- Six a year, for the scissor lift of a small robot. Each joins the end of a link to a track; two slide, and four must stay put.
- Track: a steel hat section. Its two flanges are 1 mm thick and 21 mm wide overall, and flat from 8 mm off the centreline outward. The truck bears on their outer faces, which are the datum.
- Pivot: a No. 8-32 screw (4.17 mm) across the track, 22.5 mm from the datum. The link turns through 53 degrees about it.
- The nearest link's face is 4.6 mm from the track's centreline, with a 2.4 mm nut on it.
- Track holes for holding it still lie 19.05 mm from the pivot on two trucks, and 25.4 mm on two others, all to the same side.
- Load: about 18 N onto the track at worst, and about 5 N away from it; double both for jolts.
- Travel: 197 mm, dry, indoors.

The load is small but reverses, so the truck must hold on to the track as well as ride on it. Hooks under both flanges would be awkward to machine, so I print it in PA12, which also slides dry on steel.

A 3.2 mm floor bears on the flanges. Four hooks, each 8 mm long, reach 2.2 mm under the flanges. There is 0.4 mm of play below and at each side, and flared ends lead the track in.

The lug is the pivot's bearing, with a 4.4 mm hole. It is 4 mm thick and stands on the centreline. That leaves 4.6 − 2 − 2.4 = 0.2 mm to the nut, so it can't be thicker. It widens to 26 mm at the floor.

The body runs 15 mm one way from the pivot and 32 mm the other, to take both fixing holes. With both in every truck, one piece serves all six places.

CAD program (FreeCAD, mm):

```python
"""Truck."""

import math
import FreeCAD as App
import Part
from FreeCAD import Vector

P = 12.7  # pitch of the hole grid
STEEL_T = 1.0  # tracks, gussets and strips
TRACK_W = 21
CLEAR = 4.4  # round hole that passes a screw, or lets a shaft turn
TRUCK_FLOOR, TRUCK_WALL, TRUCK_PLAY, TRUCK_FLARE = 3.2, 2.6, 0.4, 0.8
HOOK_L, HOOK_IN, HOOK_T = 8, 8.3, 2.4
LUG_T, LUG_H, LUG_R, LUG_BASE = 4, 22.5, 6, 13
BASE_PIN, HEAD_PIN = 1.5 * P, 2 * P  # from the lug to the screw that fixes a truck
TRUCKS = {  # ends and hooks along x, the lug's y, and screw holes
    "Truck": ((-15, 32), (-8, 25), 0, (BASE_PIN, HEAD_PIN)),
}


def polar(r, degrees):
    return r * math.cos(math.radians(degrees)), r * math.sin(math.radians(degrees))


TRUCK_SLOT, HOOK_TOP = TRACK_W / 2 + TRUCK_PLAY, -STEEL_T - TRUCK_PLAY


def truck_mouths(ends):
    """Floor and walls flare at both ends, and lead the track in."""
    low = HOOK_TOP - HOOK_T - 1
    flares = []
    for end, inward in zip(ends, (1, -1)):
        wires = []
        for x, flare in ((end, TRUCK_FLARE), (end + inward * TRUCK_FLARE, 0)):
            y = TRUCK_SLOT + flare
            wires.append(Part.makePolygon([
                Vector(x, -y, low - flare),
                Vector(x, y, low - flare),
                Vector(x, y, flare),
                Vector(x, -y, flare),
                Vector(x, -y, low - flare),
            ]))
        flares.append(Part.makeLoft(wires, True, True))
    return flares


def truck(ends, hooks, lug_y, holes):
    """Rides on a track's flanges, and hooks round them; its lug is the bearing of a link's pivot."""
    length, side = ends[1] - ends[0], TRUCK_SLOT + TRUCK_WALL
    width = side + max(side, lug_y + LUG_T / 2)
    part = Part.makeBox(length, width, TRUCK_FLOOR, Vector(ends[0], -side, 0))
    bottom = HOOK_TOP - HOOK_T
    walls = [
        Part.makeBox(length, TRUCK_WALL, -bottom, Vector(ends[0], y, bottom))
        for y in (-side, TRUCK_SLOT)
    ]
    part = part.multiFuse(walls).removeSplitter()
    for mouth in truck_mouths(ends):
        part = part.cut(mouth)

    hook_solids = []
    for y in (-HOOK_IN, TRUCK_SLOT + 1):
        for x in hooks:
            x0, x1 = x - HOOK_L / 2, x + HOOK_L / 2
            hook = Part.makePolygon([
                Vector(x0, y, bottom),
                Vector(x1, y, bottom),
                Vector(x1, y, HOOK_TOP - TRUCK_FLARE),
                Vector(x1 - TRUCK_FLARE, y, HOOK_TOP),
                Vector(x0 + TRUCK_FLARE, y, HOOK_TOP),
                Vector(x0, y, HOOK_TOP - TRUCK_FLARE),
                Vector(x0, y, bottom),
            ])
            hook_solids.append(Part.Face(hook).extrude(Vector(0, -(TRUCK_SLOT + 1 - HOOK_IN), 0)))

    x, z = polar(LUG_R, 20)
    y = lug_y - LUG_T / 2
    base_left, base_right = Vector(-LUG_BASE, y, TRUCK_FLOOR), Vector(LUG_BASE, y, TRUCK_FLOOR)
    left, right = Vector(-x, y, LUG_H + z), Vector(x, y, LUG_H + z)
    outline = Part.Wire([
        Part.LineSegment(base_left, base_right).toShape(),
        Part.LineSegment(base_right, right).toShape(),
        Part.Arc(right, Vector(0, y, LUG_H + LUG_R), left).toShape(),
        Part.LineSegment(left, base_left).toShape(),
    ])
    lug = Part.Face(outline).extrude(Vector(0, LUG_T, 0))
    lug = lug.cut(Part.makeCylinder(CLEAR / 2, LUG_T, Vector(0, y, LUG_H), Vector(0, 1, 0)))

    part = part.multiFuse(hook_solids + [lug]).removeSplitter()
    for x in holes:
        part = part.cut(Part.makeCylinder(CLEAR / 2, TRUCK_FLOOR, Vector(x, 0, 0)))
    return part


result = truck(*TRUCKS["Truck"])
Part.show(result)
```
